Please design the trailing-edge control surface of a small drone's wing. One design should fit left and right, 120 a year. Datum: hinge axis at mid-span, x along it, y aft.

It turns 20 degrees each way on a 2 mm carbon rod fixed in four wing lugs, 6 wide and 4.4 high, at x ±60 and ±170. Nylon bushes, 3.5 outside and 3 long, will be glued into your part beside the lugs. The wing ahead ends in a hollow of 5.5 mm radius about the hinge. Its flat underside lies 5 mm below the axis, and the section should run out to a trailing edge 26 mm aft at that level. The wing ends at x -192 and +187, or mirrored.

A pushrod with an M2 bolt acts 13 mm below the axis, with up to 42 N if the servo stalls. The bolt passes through at x 0, and the rod's ball sits beside the horn, with its centre 4 mm outboard of x 0. White, dry weather.

The surface is long, thin and hollow, with lug notches and a horn. Sintering makes all of it in one piece of PA12, with no mould for 120 a year.

Its front is a 5 mm radius about the hinge, which leaves 0.5 mm to the wing's hollow at every angle. The underside is flat, and the trailing edge is 1 mm thick. The skin is 0.9 mm. It is 364 mm long and symmetrical about its middle, so it fits either wing.

Four notches clear the lugs by 0.4 mm on each side and also let the powder out. The bush seats are 3.6 mm, for glue, and the rod's way through the rest is 2.3 mm, so only the bushes touch the rod.

The horn is 2.4 mm thick and grows out of a solid rib. At its root 42 N x 8 mm / 72 mm3 is about 5 MPa. The ball's offset also twists the horn, and that counts for more: 42 N x 4 mm = 168 N mm, which is about 19 MPa of shear where the horn is narrowest, 6 x 2.4 mm at the bolt. Sintered PA12 bears about 28 MPa in shear (0.58 of 48 in tension), so the horn survives a stall with a factor of about 1.5.

CAD program (CadQuery, mm):

```python
"""Flaperon."""

import math
import cadquery as cq

SIDES = (1, -1)  # left, right
CLEAR = {2: 2.2, 2.5: 2.9, 3: 3.4}  # clearance holes
GLUE_GAP = 0.1
WING_CHIN = [(-46, -4.5), (-43.5, -9), (-35, -11.7), (-20, -12.5)]
WING_SOLE = WING_CHIN[-1][1]
HINGE_D = 2
KNUCKLE_W = 6
KNUCKLE_R = 2.2
SURFACE_SKIN = 0.9
KNUCKLE_PLAY, HINGE_BUSH = 0.4, (2.05, 3.5, 3)  # a surface turns on a bush beside each knuckle
FLAP_X, FLAP_SPAN, FLAP_HINGE, FLAP_R, FLAP_CHORD, FLAP_KNUCKLES = 250, 364, (78, -7.5), 5, 26, (-170, -60, 60, 170)
SWASH_SERVO_AT = (14, 30)  # shaft: y, height
WING_SERVO = (24, 8, 17)
HORN = 12
SWASH_H = 71
ROD_LINK = SWASH_H - SWASH_SERVO_AT[1]  # swash and surface pushrods, eye to eye
FLAP_SERVO_AT = (FLAP_X - 2.5, FLAP_HINGE[0] - ROD_LINK, WING_SOLE + WING_SERVO[1] / 2)
FLAP_HORN = FLAP_HINGE[1] - FLAP_SERVO_AT[2] + HORN
SURFACE_HORN_T = 2.4


def across(x):
    """A workplane across the span at x, drawn on in (y, z)."""
    return cq.Workplane("YZ", origin=(x, 0, 0))


def bush_seats(notches):
    """Where each hinge bush starts, beside its notch, and the way that it points."""
    return [(x + way * (KNUCKLE_W / 2 + KNUCKLE_PLAY), way) for x in notches for way in [-math.copysign(1, x)]]


span = FLAP_SPAN
r = FLAP_R
chord = FLAP_CHORD
drop = FLAP_R - 0.5
notches = FLAP_KNUCKLES
horn = FLAP_HORN


def section(wall, end, x0, x1):
    """The surface's section, less a wall, drawn out from x0 to x1."""
    ends = [(end, (r - wall) * s + (-drop + 0.5 * s - r * s) * end / chord) for s in (-1, 1)]
    lean = [math.atan2(e[1] - (r - wall) * s, end) for e, s in zip(ends, (-1, 1))]
    starts = [(-s * (r - wall) * math.sin(a), s * (r - wall) * math.cos(a)) for a, s in zip(lean, (-1, 1))]
    return (
        across(x0)
        .circle(r - wall)
        .extrude(x1 - x0)
        .polyline([starts[0], *ends, starts[1]])
        .close()
        .extrude(x1 - x0)
    )


throat, mouth = KNUCKLE_R + 0.3, KNUCKLE_R + 0.3 + (r + 1) / 4
hollow, boss = chord * (r - SURFACE_SKIN - 0.5) / (r - 0.5), KNUCKLE_PLAY + HINGE_BUSH[2] + 1

room = section(SURFACE_SKIN, hollow, 1.5 - span / 2, span / 2 - 1.5)
for x in notches:
    for s in SIDES:
        at = (x + s * (KNUCKLE_W + boss) / 2, HINGE_BUSH[1] / 2 + 1 - r, 0)
        room = room.cut(cq.Workplane("XY").box(boss, 2 * r, 20).translate(at))
room = room.cut(cq.Workplane("XY").box(6, 40, 20))

surface = section(0, chord, -span / 2, span / 2).cut(room)

# room for the knuckles, and the way out for the powder
notch_w = KNUCKLE_W + 2 * KNUCKLE_PLAY
notch = (
    across(-notch_w / 2)
    .circle(throat)
    .extrude(notch_w)
    .polyline([(0, throat), (-r - 1, mouth), (-r - 1, -mouth), (0, -throat)])
    .close()
    .extrude(notch_w)
)
for x in notches:
    surface = surface.cut(notch.translate((x, 0, 0)))

horn_plate = (
    across(-SURFACE_HORN_T / 2)
    .polyline([(-3, -horn), (3, -horn), (14, 1 - r + (r - drop - 0.5) * 14 / chord), (0, 2 - r)])
    .close()
    .extrude(SURFACE_HORN_T)
    .moveTo(0, -horn)
    .circle(3)
    .extrude(SURFACE_HORN_T)
    .moveTo(0, -horn)
    .circle(CLEAR[2] / 2)
    .extrude(SURFACE_HORN_T, combine="cut")
)
surface = surface.union(horn_plate)

surface = surface.cut(across(-span / 2).circle((HINGE_D + 0.3) / 2).extrude(span))
for x, way in bush_seats(notches):
    surface = surface.cut(across(x).circle((HINGE_BUSH[1] + GLUE_GAP) / 2).extrude(way * HINGE_BUSH[2]))

result = surface
```
